Lead's note on the front wheel of a three-wheeled toy robot, 20,000 a year.

The wheel is not driven, and its fork is fixed. The robot steers by running its two rear wheels at different speeds, so this wheel gets dragged sideways across the table in every turn. The rear wheels have little force to spare for that.

Interfaces, from the wheel's axis at the face next to the fork:
- Fork: a 6 mm plate on one side only, 0.2 mm away.
- Pivot: a kit rivet with a 7.0 mm shank. It needs the kit's standard hole, 7.2 mm with 9.4 x 2 mm recesses, through 6 mm.
- Floor: 31 mm below the axis.

Load is about 1.3 N when rolling, and up to 5 N if a child leans the robot forward. Children will also want to use the wheel as a building piece, so offer the kit's 12 mm hole grid, with 4 mm holes between, as far as it fits.

A tyre would grip just where the wheel has to slide, so this is a bare disc of hard ABS. It is 62 mm across, to meet the floor, and 6 mm thick, to suit the rivet.

The mould parts at mid-thickness and each half drafts by 1 degree. The rim is therefore a faint crown, with the parting line at its top, so any flash there must be kept small.

The grid fits 13 large holes and 16 small ones. The next large holes, at 26.8 mm from the axis, would leave no rim outside their recesses. The solid patches left near the edge are cored from one face with eight curved pockets 4 mm deep, which keeps them from sinking. Outside the pockets stands 2 mm of rim. The other face stays closed there and shows. One straight-pull injection mould does all of it.

The model, in build123d:

```python
"""Front wheel. Its axis is Z, and z = 0 is at mid-thickness: the face next to the fork is at z = -3."""

from functools import cache
from math import hypot, radians, tan
from build123d import *

PITCH = 12
LAYER = 6  # thickness of a plate
EDGE_R = 0.4
HOLE_D, RECESS_D, RECESS_H = 7.2, 9.4, 2
SMALL_D, SMALL_RECESS_D, SMALL_RECESS_H = 4, 5.2, 0.8
LEAD_IN = 0.25
DIMPLE_D, DIMPLE_H = 1.5, 0.3
DRAFT, SHOW_DRAFT = 0.6, 1
CORING_H = 4  # pockets in the hidden faces of thick pieces
FRONT_D, FRONT_POCKET_R, FRONT_POCKET_W, FRONT_POCKET_ARC, FRONT_POCKET_AT = 62, 26.2, 5.6, 10, 25
RIGHT, LEFT = -1, 1
SIDES = {RIGHT: "right", LEFT: "left"}


def post(d, z0, z1, draft=DRAFT, end_r=0):
    """A round boss or core, d across at z0 and drafted toward z1, where its edge may be rounded."""
    end = d / 2 - abs(z1 - z0) * tan(radians(draft))
    with BuildPart() as part:
        with BuildSketch(Plane.XZ) as section:
            Polygon((0, z0), (d / 2, z0), (end, z1), (0, z1), align=None)
            if end_r:
                fillet(section.vertices().sort_by_distance((end, z1))[0], end_r)
        revolve(axis=Axis.Z)
    return part.part


@cache
def hole(d=HOLE_D, recess_d=RECESS_D, recess_h=RECESS_H, t=LAYER, ends=2):
    """A kit hole through a plate that lies about z = 0, recessed at the top or at both ends."""
    top = [(d / 2, t / 2 - recess_h), (recess_d / 2, t / 2 - recess_h), (recess_d / 2, t / 2 - LEAD_IN), (recess_d / 2 + LEAD_IN, t / 2), (0, t / 2)]
    bottom = [(r, -z) for r, z in reversed(top)] if ends == 2 else [(0, -t / 2), (d / 2, -t / 2)]
    with BuildPart() as part:
        with BuildSketch(Plane.XZ):
            Polygon(*bottom, *top, align=None)
        revolve(axis=Axis.Z)
    return part.part


def small_hole(t=LAYER, ends=2):
    return hole(SMALL_D, SMALL_RECESS_D, SMALL_RECESS_H, t, ends)


def dimple():
    """A small round hollow under a face at z = 0."""
    return post(DIMPLE_D, 0, -DIMPLE_H, 45)


def arc_pocket(r, width, arc, at):
    """A drafted pocket with round ends that runs along a circle, in the underside of a disc."""
    narrow = width - 2 * CORING_H * tan(radians(SHOW_DRAFT))
    with BuildPart() as part:
        with BuildSketch(Plane.XZ.rotated((0, 0, at - arc / 2))):
            Polygon((r - width / 2, 0), (r + width / 2, 0), (r + narrow / 2, CORING_H), (r - narrow / 2, CORING_H), align=None)
        revolve(axis=Axis.Z, revolution_arc=arc)
        with PolarLocations(r, 2, at - arc / 2, 2 * arc):
            add(post(width, 0, CORING_H, SHOW_DRAFT))
    return part.part


def disc(d, reach, pockets):
    """A round plate, cored on its inner face. Its diameter limits the large holes, and reach the small ones."""
    grid = [(i, j) for i in range(-2, 3) for j in range(-2, 3)]
    with BuildPart() as part:
        add(post(d, 0, LAYER / 2, SHOW_DRAFT))
        fillet(part.edges().filter_by(GeomType.CIRCLE).sort_by(Axis.Z)[-1], EDGE_R)
        mirror(about=Plane.XY)
        with Locations(*[(i * PITCH, j * PITCH) for i, j in grid if hypot(i, j) * PITCH + RECESS_D / 2 < d / 2]):
            add(hole(), mode=Mode.SUBTRACT)
        with GridLocations(PITCH, PITCH, 2 * reach, 2 * reach):
            add(small_hole(), mode=Mode.SUBTRACT)
        with Locations((0, 0, -LAYER / 2)), PolarLocations(0, 4):
            add(pockets, mode=Mode.SUBTRACT)
    return part.part


def front_pockets(more=0):
    return [arc_pocket(FRONT_POCKET_R, FRONT_POCKET_W + more, FRONT_POCKET_ARC, s * FRONT_POCKET_AT) for s in SIDES]


with BuildPart() as part:
    add(disc(FRONT_D, 2, front_pockets()))
    with Locations((0, 0, LAYER / 2)), PolarLocations(FRONT_POCKET_R, 2, start_angle=-30):
        add(dimple(), mode=Mode.SUBTRACT)

result = part.part
```
